A mower's cutter hangs in a well under the sealed chassis and moves up and down. A flexible boot must keep water and grass out of the gap.

Neighbours, in mm from the cutter's axis:
- Below, the moving cup's floor, which ends at radius 39. A plate clamps the boot against it with a fixed gap of 2. Four screws with 6.2 collars stand on radius 33.5. Wet side: inside radius 29.
- Above, the well's roof. A ring from radius 60 to 71 clamps with the same gap. Six screws with 6.2 collars stand on radius 65.7. Wet side: outside radius 71.
- Floor to roof: 45 at mid height, 65 at the lowest cut, 23 at the highest.
- A fixed guide fills radius 47.5 for 16 below the roof. The well's wall is at radius 72.

The cutter hangs by its own 11 N, of which the boot may hold up 5 at most. Hosing, sun and cut grass. 20,000 a year.

The boot has to stretch by 20 mm and fold by 22 without lifting the cutter off its seat. So it must be thin and soft: EPDM of 45 Shore A, with a 0.8 mm wall, compression moulded between side jaws and stripped off its core.

Three folds run between radii 49 and 58.5, outside the guide and inside the well. Unfolded, their wall is about 72 mm long, and the lowest cut asks for 58.5. It therefore opens its folds and hardly stretches. The pull is still to be measured.

Each end is a flat flange of 1.6 mm with a narrow bead 2.6 mm high. In the 2 mm gap only the bead is squeezed, by 0.6, so the screws need little force. Both beads lie between the screw holes and the dry side, at radii 37.8 and 61.3. Water that creeps in along a screw stops there.

The model, in CadQuery:

```python
"""Bellows. Soft, 45 Shore A; its pull at the lowest cut is still to be measured.

Drawn at mid height. z runs up the cutter's axis from the lawn: the cup's floor is at 64, the well's roof at 109.
"""

import math
import cadquery as cq


def ring_of(count, radius, start=0):
    return [(radius * math.cos(math.radians(start + 360 * k / count)), radius * math.sin(math.radians(start + 360 * k / count))) for k in range(count)]


SHIELD_BORE = 58
CUP_Z = 64
SHIELD_SCREWS = ring_of(4, 33.5)
GASKET_FITTED, GASKET_FLAT, GASKET_BEAD, COLLAR_D = 2, 1.6, 2.6, 6.2  # collars round the screws set the gap, in which a narrow bead is squeezed
WELL_ROOF = 109
BELLOWS_R = (49, 58.5)
BELLOWS_FOLDS = 3
BELLOWS_WALL = 0.8
BELLOWS_CREST = 1.2
CLAMP_R = (60, 71)
CLAMP_SCREWS = ring_of(6, 65.7)
BEAD_R = (37.8, 61.3)
BEAD_WIDE = 1.4


def bellows_wall(out):
    """Corners of the folds, out from the middle of the wall."""
    low, high = CUP_Z + 2, WELL_ROOF - 4.5
    pitch = (high - low) / BELLOWS_FOLDS
    mitre = out * BELLOWS_WALL * math.tan(math.atan2(BELLOWS_R[1] - BELLOWS_R[0], pitch / 2 - BELLOWS_CREST) / 2)
    return [(BELLOWS_R[k % 2] + out * BELLOWS_WALL / 2, low + k * pitch / 2 + side * (BELLOWS_CREST + (mitre if k % 2 else -mitre)) / 2) for k in range(2 * BELLOWS_FOLDS + 1) for side in (-1, 1)][1:-1]


low, high = CUP_Z - GASKET_FITTED, WELL_ROOF - GASKET_FITTED
outside, inside = bellows_wall(1), bellows_wall(-1)


def bead(r, z):
    return [(r + BEAD_WIDE / 2, z + GASKET_FLAT), (r + BEAD_WIDE / 4, z + GASKET_BEAD), (r - BEAD_WIDE / 4, z + GASKET_BEAD), (r - BEAD_WIDE / 2, z + GASKET_FLAT)]


section = [
    (SHIELD_BORE / 2, low),
    (outside[0][0], low),
    *outside,
    (outside[0][0], high),
    (CLAMP_R[1], high),
    (CLAMP_R[1], high + GASKET_FLAT),
    *bead(BEAD_R[1], high),
    (inside[0][0], high + GASKET_FLAT),
    *inside[::-1],
    (inside[0][0], low + GASKET_FLAT),
    *bead(BEAD_R[0], low),
    (SHIELD_BORE / 2, low + GASKET_FLAT),
]

shield_holes = cq.Workplane("XY", origin=(0, 0, low - 1)).pushPoints(SHIELD_SCREWS).circle((COLLAR_D + 0.3) / 2).extrude(GASKET_BEAD + 1)
clamp_holes = cq.Workplane("XY", origin=(0, 0, high - 0.1)).pushPoints(CLAMP_SCREWS).circle((COLLAR_D + 0.3) / 2).extrude(GASKET_BEAD + 0.1)

bellows = (
    cq.Workplane("XZ")
    .polyline(section)
    .close()
    .revolve(360, (0, 0, 0), (0, 1, 0))
    .cut(shield_holes)
    .cut(clamp_holes)
)

result = bellows
```
